Forty of these touch the floor under each toy vehicle, 2.4 million a year, so cycle time and scrap count.

The tyre belongs to a free roller of a mecanum wheel. Take the roller's middle as datum. The wheel rolls on a radius of 52 mm; the roller's middle lies 43 mm from the axle, and its axis stands at 45° to it. The tyre sits for good on a hard ABS sleeve, 40 mm long, 12.2 mm across in the middle and 11.8 mm at its ends. About 1.5 mm of sleeve should show at each end.

The wheel's plates leave a radius of 9.6 mm at 6 mm from the middle, narrowing to 7.1 mm at 20.2 mm. One roller normally carries 3.7 N, and 44 N in a hard landing. It must grip wood, tiles and dry paving while driving with 2.5 N.

Grip and a permanent bond to ABS point to TPE, injected over the sleeve. That saves gluing 2.4 million tyres.

The outside is a barrel 37 mm long, 18 mm across at the crown and 13.8 mm at the ends. The crown reaches the wheel's 52 mm radius; the ends stay about 0.3 mm inside it, a small dip in the ride. The rubber is 2.9 mm thick in the middle and 1 mm at the ends.

Ten grooves, 2.5 mm wide, run lengthwise on each side of a plain middle ring of 2 mm. They leave ribs that bite when the roller is pushed round. Their floors keep about 0.9 mm of rubber over the sleeve. The mould parts at the crown, and every groove runs out to the tyre's end, so both halves draw off straight. The unbroken ring keeps the parting line off the ribs.

The model, in FreeCAD:

```python
"""Roller tyre."""

from math import radians, tan

import FreeCAD as App
import Part
from FreeCAD import Vector

FINE_DRAFT = 0.6
ROLLER_R = 9
ROLLER_END_R = 6.9
ROLLER_HALF = 18.5
TREADS, TREAD_POCKET, TREAD_RING = 10, 2.5, 2  # pockets between ribs, on each side of a middle ring
CORE_R = 5.9
CORE_HALF = 20


def gain(length, draft=FINE_DRAFT):
    return abs(length) * tan(radians(draft))


def tapered(u0, u1, v0, v1, small, big, draft=FINE_DRAFT):
    """A drafted extrusion along z: the oblong lies at station small and grows toward station big."""
    by = gain(big - small, draft)
    wedge = Part.makeWedge(u0, small, v0, v0 - by, u0 - by, u1, big, v1, v1 + by, u1 + by)
    return wedge.rotated(Vector(0, 0, 0), Vector(1, 0, 0), 90)


def around(count, *bodies, axis=Vector(0, 0, 1), start=0):
    return [body.rotated(Vector(0, 0, 0), axis, start + 360 * k / count) for k in range(count) for body in bodies]


groove = tapered(ROLLER_END_R + 0.1, ROLLER_R + 1, -TREAD_POCKET / 2, TREAD_POCKET / 2, TREAD_RING / 2, ROLLER_HALF + 0.1)
end, middle = CORE_R + gain(CORE_HALF - ROLLER_HALF), CORE_R + gain(CORE_HALF)

top, bottom = Vector(ROLLER_END_R, 0, ROLLER_HALF), Vector(ROLLER_END_R, 0, -ROLLER_HALF)
crown = Part.Arc(bottom, Vector(ROLLER_R, 0, 0), top).toShape()
bore = Part.makePolygon([top, Vector(end, 0, ROLLER_HALF), Vector(middle, 0, 0), Vector(end, 0, -ROLLER_HALF), bottom])
profile = Part.Face(Part.Wire([crown] + bore.Edges))
tyre = profile.revolve(Vector(0, 0, 0), Vector(0, 0, 1), 360)
tyre = tyre.cut(around(TREADS, groove, groove.rotated(Vector(0, 0, 0), Vector(1, 0, 0), 180), start=180 / TREADS))

result = tyre
Part.show(result)
```
